- Purpose: brake a hand-turned connector so that it stays where it is aimed. It should slip at 3 to 5 Nm.
- Datum: the floor of the fixed base's bore, z up along the swivel axis.
- Fixed base: bore 20 mm. Its floor has three notches, 3.2 mm wide and 2.5 deep, at 60, 180 and 300 degrees, between radius 8 and 9.75.
- Turning stem: 15.96 mm, smooth metal. A wider shoulder closes the space at z = 5.
- It works dry, on a warm motor, and is turned a few times in its life.
- 10,000 a year.

The gap between stem and bore is only 2 mm, so the brake has to be the squeezed material itself. I choose FKM of 90 Shore A, which bears the motor's heat, injection-moulded in one piece.

A full ring of rubber would have nowhere to go when squeezed. So a 1 mm ring carries nine cams, each 3.7 mm wide, with free space between them. The cams reach in to radius 7.55, and the stem presses them back by 0.43 mm, about 18% of their thickness. The sleeve is 4.4 mm high in the 5 mm space, which leaves room to bulge.

The same squeezing force acts at radius 10 outside and 8 inside, so the sleeve tends to stay with the base and slip on the stem. Three teeth, 2 mm long, stop it from creeping round. I expect about 3.5 Nm, to be confirmed by test.

CAD program (FreeCAD, mm):

```python
"""Friction sleeve. 90 Shore A, fitted dry; its teeth lock into the base, and the turning stem squeezes its cams against the bore: about 3.5 Nm"""

import FreeCAD as App
import Part
from FreeCAD import Vector

STEM_D = 16
JOURNAL_D = 20
FRICTION_H = 4.4
FRICTION_TEETH = 3
FRICTION_TOOTH_W = 3
FRICTION_CAMS = 9
FRICTION_CAM_W = 3.7
FRICTION_PRESS = 0.45

O = Vector(0, 0, 0)
Z = Vector(0, 0, 1)

ring = Part.makeCylinder(JOURNAL_D / 2, FRICTION_H).cut(Part.makeCylinder(JOURNAL_D / 2 - 1, FRICTION_H))
ring = ring.rotated(O, Z, 60)  # puts the seam of the bore inside a cam

cam = Part.makeBox(2.4, FRICTION_CAM_W, FRICTION_H, Vector(STEM_D / 2 + 0.4 - 1.2, -FRICTION_CAM_W / 2, 0))
cam = cam.makeFillet(0.6, [e for e in cam.Edges if e.BoundBox.ZLength > FRICTION_H / 2])
cams = [cam.rotated(O, Z, 60 + i * 360 / FRICTION_CAMS) for i in range(FRICTION_CAMS)]

sleeve = ring.multiFuse(cams).removeSplitter()
sleeve = sleeve.cut(Part.makeCylinder(STEM_D / 2 - FRICTION_PRESS, FRICTION_H))

tooth = Part.makeBox(1, FRICTION_TOOTH_W, 2, Vector(STEM_D / 2 + 1.15 - 0.5, -FRICTION_TOOTH_W / 2, -2))
teeth = [tooth.rotated(O, Z, 60 + i * 360 / FRICTION_TEETH) for i in range(FRICTION_TEETH)]

result = sleeve.multiFuse(teeth).removeSplitter()
Part.show(result)
```
